Five times a year a robot needs the upright shaft that carries its turret. Heights are from the lower bearing's underside. Two angular-contact bearings, 50 mm bore and 12 mm wide, sit at 0 to 12 and 34 to 46; an M50 × 1.5 locknut, 14 mm thick, preloads them from below. A gear with a 52 mm bore and a 6 × 4 × 18 key sits at 46 to 65, directly on the upper inner ring. A V-ring for a 60 mm shaft sits at 93, and a cover's 62 mm hole surrounds the shaft at 100. The turret's flange rests at 104, centred by a 40.1 mm bore, with six M5 screws on a 50 mm circle. Three leads, up to 6 mm thick, pass down the middle and twist by 80° each way. The load is 150 N down, 50 Nm of overturning and 60 Nm of torque.

The leads make it a tube, and the neighbours set its steps: 50 mm thread, 49.98 mm journal, 51.9 mm gear seat, 60 mm collar and a 40 mm spigot 4 mm high. A 37 mm bore gives the leads room to twist and leaves 6.5 mm of wall at the journal.

50 Nm bends that section with only 6 MPa, so strength doesn't call for steel. I take 7075-T6 for its light weight and for threads that stand the preload.

The overturning load turns with the shaft and always presses the same spot of the inner rings, so they needn't be tight. A journal 0.02 mm under size lets the locknut slide them to their preload, and retaining compound then fixes them. The gear's hub goes between the upper ring and the collar, so that the same nut clamps it. For that the gear seat is 18 mm long, 1 mm shorter than the hub, and the journal runs on up to 47. On a seat of the hub's full 19 mm, a hub that comes out slightly short would let the ring stop on the seat's shoulder, and the gear would stay loose. A seat of 18.5 mm would clamp too, but its shoulder would fall just on the key seat's end, at 46.5, and leave a feather edge there; at 47 the key seat opens cleanly through it.

Journal, gear seat and thread are turned in one chucking to run true. The key seat is milled, and the M5 holes are drilled in a jig.

CAD program (CadQuery, mm):

```python
"""Slew spindle. M50 x 1.5 at its lower end, which is z = 0 and lies 16 under the lower bearing's underside. The boom's moment turns with the inner rings, so they slide on, and the locknut can set their preload."""

import cadquery as cq

PITCH = {5: 0.8}
KEY_W = 6
KEY_L = 18
KEY_SUNK = 2.5
CLOSE = 0.02  # off a journal that slides into its ring and is held by retaining compound: a thin bearing is pressed by its outer ring only
WIDE_SLIDE = 0.1  # off a shaft or pilot that slides into its bore, from 40 across
BEARINGS = {"71910": (50, 72, 12)}
SIDE_T = 10
HULL_TOP = 212
DECK_T = 3
DECK_Z = HULL_TOP + DECK_T
BASE_T = 12
HOUSING_L = 46
HOUSING_FLANGE = 5
HOUSING_TOP = DECK_Z + BASE_T + HOUSING_FLANGE
GEAR_BORE, GEAR_HUB_L, SPINDLE_BORE, SPINDLE_PCD, SPINDLE_TOP, LOCKNUT_T, SPINDLE_THREAD_L = 52, 19, 37, 50, 290, 14, 16.5
GEAR_GAP = 1  # the gear's seat is so much shorter than its hub, so that the upper ring clamps the hub and never stops on the seat's shoulder

SPINDLE_LOW = HOUSING_TOP - HOUSING_L - LOCKNUT_T - 2

edge = 0.5
thread_r, head_r, spigot_r, bore_r = 50 / 2, 60 / 2, 40 / 2, SPINDLE_BORE / 2
journal_r = (BEARINGS["71910"][0] - CLOSE) / 2
seat_r = (GEAR_BORE - WIDE_SLIDE) / 2
seat_edge = (seat_r - journal_r) / 3
seat_z = HOUSING_TOP + GEAR_GAP - SPINDLE_LOW
head_z = HOUSING_TOP + GEAR_HUB_L - SPINDLE_LOW
top = SPINDLE_TOP - SPINDLE_LOW
end = top + 4

# Half section (r, z), up the outside and down the bore, with its outer corners chamfered
body = (
    cq.Workplane("XZ")
    .polyline([
        (bore_r + edge, 0),
        (thread_r - edge, 0),
        (thread_r, edge),
        (thread_r, SPINDLE_THREAD_L),
        (journal_r, SPINDLE_THREAD_L),
        (journal_r, seat_z),
        (seat_r - seat_edge, seat_z),
        (seat_r, seat_z + seat_edge),
        (seat_r, head_z),
        (head_r - edge, head_z),
        (head_r, head_z + edge),
        (head_r, top - edge),
        (head_r - edge, top),
        (spigot_r, top),
        (spigot_r, end - edge),
        (spigot_r - edge, end),
        (bore_r + edge, end),
        (bore_r, end - edge),
        (bore_r, edge),
    ])
    .close()
    .revolve(360, (0, 0), (0, 1))
)

# Seat for a parallel key, on the +x side
key_seat = (
    cq.Workplane("YZ", origin=(GEAR_BORE / 2 - KEY_SUNK, 0, HOUSING_TOP + GEAR_HUB_L / 2 - SPINDLE_LOW))
    .slot2D(KEY_L, KEY_W, 90)
    .extrude(KEY_SUNK + 1)
)

# Tapped holes, M5 x 13
d, depth = 5, 13
core, drilled = (d - PITCH[d]) / 2, depth + 2 * PITCH[d]
tap = (
    cq.Workplane("XZ")
    .polyline([(0, 0), (d / 2, 0), (d / 2, -depth), (core, -depth), (core, -drilled), (0, -drilled - 0.6 * core)])
    .close()
    .revolve(360, (0, 0), (0, 1))
    .val()
)
taps = (
    cq.Workplane("XY", origin=(0, 0, top))
    .polarArray(SPINDLE_PCD / 2, 0, 360, 6)
    .eachpoint(lambda loc: tap.moved(loc))
)

result = body.cut(key_seat).cut(taps)
```
